A small sprung catch strip slides in a groove in a steel plate, and this part, fixed to the strip by an M3 × 12 screw with a 5.5 mm head, goes through the plate and limits how far the strip comes out. From the groove's floor the plate is 2.5 mm thick, with a 5.4 mm hole that opens on the far side into an 8.5 mm counterbore; the strip's back must stop 3.5 mm off the floor and be free to return to it. The screw has to reach 5 mm into the strip, and the springs push with only 3 N, so nothing may bind in oil and dust. We use 6,000 a year.

The strip's back stops 3.5 mm off the floor and the plate is 2.5 mm thick, so the sleeve is 6 mm long under its collar. The screw pulls it tight on the strip, and the sleeve's length alone sets the reach, however hard the screw is tightened.

The collar is 7 mm wide. It can't pass the 5.4 mm hole and moves freely in the 8.5 mm counterbore. It is 1 mm thick, so a 12 mm screw still has 5 mm for the strip.

The outside is 5 mm, with 0.2 mm of play all round so that 3 N can move it. The bore is 3.2 mm for the M3 screw, which leaves a 0.9 mm wall. With 6,000 a year and little load, free-cutting steel suits: each is turned, drilled and parted off in one chucking, then blackened.

The model, in build123d:

```python
"""Strip sleeve."""

from build123d import *

PLATE_T = 17
STRIP_BORE_DEPTH = 8
STRIP_GROOVE_DEPTH = 6.5
STRIP_TRAVEL = 3.5
COLLAR_D, COLLAR_T = 7, 1
SLEEVE_D = 5
SLEEVE_BORE_D = 3.2
SLEEVE_L = PLATE_T - STRIP_BORE_DEPTH - STRIP_GROOVE_DEPTH + STRIP_TRAVEL
ABOVE = (Align.CENTER, Align.CENTER, Align.MIN)
BELOW = (Align.CENTER, Align.CENTER, Align.MAX)

with BuildPart() as sleeve:
    Cylinder(COLLAR_D / 2, COLLAR_T, align=ABOVE)
    Cylinder(SLEEVE_D / 2, SLEEVE_L, align=BELOW)
    Hole(SLEEVE_BORE_D / 2)

result = sleeve.part
```
